Five pump stages, 130 mm across, need a shell that leaves a water passage round them and holds clean, cold water at 8 bar; it may weigh 3.3 kg, and 20,000 are made a year. Along the shaft from its seat on the seal cover, with M8 screws on a 129 mm square, it seals on a 3.5 mm O-ring round a 154.4 mm rim at 3.5 mm, carries a discharge stub of 30.5 mm bore on top at 53.5 mm, stops a partition whose 45 degree edge, 150 mm across, pushes with 11 kN at 158 mm, and takes a 22 mm fill boss on top at 174.5 mm. Its end, at 193 mm, receives a 37 mm suction spigot 49 mm above the shaft and a 22 mm drain boss 54 mm below it, while the floor lies 94 mm below the shaft and the width is limited to 200 mm.

Weight decides the process. The shell has about 0.116 m² of skin, which in 5 mm cast iron would weigh 4.2 kg. In 1.5 mm stainless 304 it weighs 1.4 kg, so I deep-draw it from sheet.

The barrel is 158 mm across, and 8 bar gives a hoop stress of 0.8 × 79 / 1.5 = 42 MPa. Its 155 mm bore leaves 12.5 mm round the stages. At the mouth it widens to 160 mm, which squeezes the O-ring to 2.8 mm. The end load there is 0.8 × π/4 × 160² = 16 kN, or 4 kN a screw. The flange's edge is turned back to stiffen the thin sheet, but that alone does not carry the screws. The edge of each screw's head stands 3.2 mm outside the barrel, and 4 kN there bends a 40 mm width of the sheet with 4000 × 3.2 / (40 × 1.5² / 6) = 850 MPa, while 304 yields at about 210 MPa. So a 3 mm stainless pad is welded into each corner, under the screw's head and close round the barrel, to spread the pull along its wall. It is eight times as stiff as the sheet and takes 8/9 of the bending, with 4000 × 3.2 × 8/9 / (40 × 3² / 6) = 190 MPa. The weld fills the 1.7 mm between pad and barrel and stays flush, so that the head sits flat. The four pads add 0.03 kg.

A 45 degree step down to a 147 mm nose stops the partition without a separate ring. The nose is domed at its sides, with an upright, nearly flat band where the suction spigot and drain boss are welded in. That band bends under pressure, so it must be proved at 8 bar.

The part in CadQuery (millimetres):

```python
"""Casing. z runs along the shaft and y points up; the seat on the seal cover lies at z = 1.5."""

import math
import cadquery as cq

AXIS_H = 94
SUCTION_H = 143
STUB_X = 55
FILL_X = 176
DRAIN_R = 54
SHEET = 1.5
CASING_R, NOSE_R, SHOULDER_X, NOSE_X = 79, 73.5, 157.5, 194.5
NOSE_ROWS = [(-78, 11, 3.5, 12), (0, 13, 0, 0), (78, 17, 0, 14)]  # y, half the band, its set-back, the dome behind it
FLANGE_W = 153
FLANGE_BOW = 10.5
FLANGE_CORNER = 15
BOLT_SQUARE = 129
PAD_SQUARE, PAD_W, PAD_T = 112, 34, 3
PAD_R = CASING_R + 4.2  # clears the bend at the barrel's foot; the weld fills the gap and isn't drawn
SOCKET_D = 37
PORT_BORE = 30.5
BOSS_D = 22


def outline(*corners):
    """A polygon; a third number rounds that corner."""
    points = [c[:2] for c in corners]
    sketch = cq.Sketch().polygon(points + points[:1])
    for u, v, radius in (c for c in corners if len(c) == 3):
        sketch.reset().vertices(cq.selectors.NearestToPointSelector((u, v, 0))).fillet(radius).reset()
    return sketch


def turned(*corners):
    """Revolves a half section of (r, z) corners."""
    return cq.Workplane("XZ").placeSketch(outline(*corners)).revolve(360, (0, 0, 0), (0, 1, 0))


def peg(d, z0, z1, y=0.0):
    """A round boss or hole, d across."""
    return cq.Workplane("XY", origin=(0, y, z0)).circle(d / 2).extrude(z1 - z0)


def side_hole(d, z):
    """A round hole through the +y side of the casing."""
    return cq.Workplane("XZ", origin=(0, 60, z)).circle(d / 2).extrude(-30)


def flange(inset, z0, z1):
    """A square plate with round corners, whose sides bow out."""
    r = FLANGE_W ** 2 / (8 * FLANGE_BOW) + FLANGE_BOW / 2
    reach = FLANGE_W / 2 + FLANGE_BOW
    d = r - reach  # from the axis to the centre of a side's arc
    q = (math.sqrt(2 * (r - FLANGE_CORNER) ** 2 - d ** 2) - d) / 2  # centre of the corner's arc, in x and y
    k = (r - inset) / (r - FLANGE_CORNER)
    u, v = (q + d) * k - d, q * k  # where side and corner meet
    mid = reach - inset
    tip = q + (FLANGE_CORNER - inset) / math.sqrt(2)
    return (
        cq.Workplane("XY", origin=(0, 0, z0))
        .moveTo(u, -v)
        .threePointArc((mid, 0), (u, v))
        .threePointArc((tip, tip), (v, u))
        .threePointArc((0, mid), (-v, u))
        .threePointArc((-tip, tip), (-u, v))
        .threePointArc((-mid, 0), (-u, -v))
        .threePointArc((-tip, -tip), (-v, -u))
        .threePointArc((0, -mid), (v, -u))
        .threePointArc((tip, -tip), (u, -v))
        .close()
        .extrude(z1 - z0)
    )


def casing_form(inset):
    """All that lies within the casing's outer skin (0) or inner skin (SHEET)."""
    # a dome with a flat upright band for the suction socket and the drain
    sections = []
    for y, band, back, drop in NOSE_ROWS:
        tip, edge = NOSE_X - back - inset, band - inset / 3
        side = [(edge, tip - 0.3 - drop / 30), (edge + 20, tip - drop - 3.5), (58, tip - drop - 9.5), (78, tip - drop - 17 - inset / 5)]
        crown = [(-x, z) for x, z in side[::-1]] + [(0, tip)] + side
        sections.append(
            cq.Workplane("XZ", origin=(0, y, 0))
            .spline(crown)
            .lineTo(78, 140)
            .lineTo(-78, 140)
            .close()
            .val()
        )
    nose = (
        cq.Workplane(obj=cq.Solid.makeLoft(sections))
        .intersect(peg(2 * (NOSE_R - inset), SHOULDER_X - 10, NOSE_X + 10))
        .edges("%BSPLINE")
        .fillet(6 - inset)
    )
    r, top, out, hollow = CASING_R - inset, SHOULDER_X - inset * math.tan(math.pi / 8), 2 * SHEET - inset, SHEET + inset
    body = turned(
        (0, 0), (r + 2.6 + hollow, 0), (r + 2.6 + hollow, out), (r + 2.5, out, hollow), (r + 2.5, 10 - 0.4 * inset, out),
        (r, 13 - 0.4 * inset, hollow), (r, top, out + 2), (NOSE_R - inset, top + CASING_R - NOSE_R, hollow + 1),
        (NOSE_R - inset, top + 8), (0, top + 8),
    )
    return flange(inset, -7, out).edges(">Z").fillet(out).union(body).union(nose)


bolts = cq.Workplane("XY").rarray(BOLT_SQUARE, BOLT_SQUARE, 2, 2).circle(4.5).extrude(10)

# welded on under the screws' heads, to spread their pull along the barrel's wall
corner_pads = (
    cq.Workplane("XY", origin=(0, 0, 2 * SHEET))
    .rarray(PAD_SQUARE, PAD_SQUARE, 2, 2)
    .rect(PAD_W, PAD_W)
    .extrude(PAD_T)
    .edges("|Z")
    .fillet(8.5)
    .cut(peg(2 * PAD_R, 0, 10))
)

casing = (
    casing_form(0)
    .cut(casing_form(SHEET))
    .cut(peg(SOCKET_D + 0.2, NOSE_X - 12, NOSE_X + 2, y=SUCTION_H - AXIS_H))
    .cut(peg(BOSS_D + 0.2, NOSE_X - 12, NOSE_X + 2, y=-DRAIN_R))
    .cut(side_hole(PORT_BORE, STUB_X))
    .cut(side_hole(BOSS_D + 0.2, FILL_X))
    .union(corner_pads)
    .cut(bolts)
)

result = casing
```
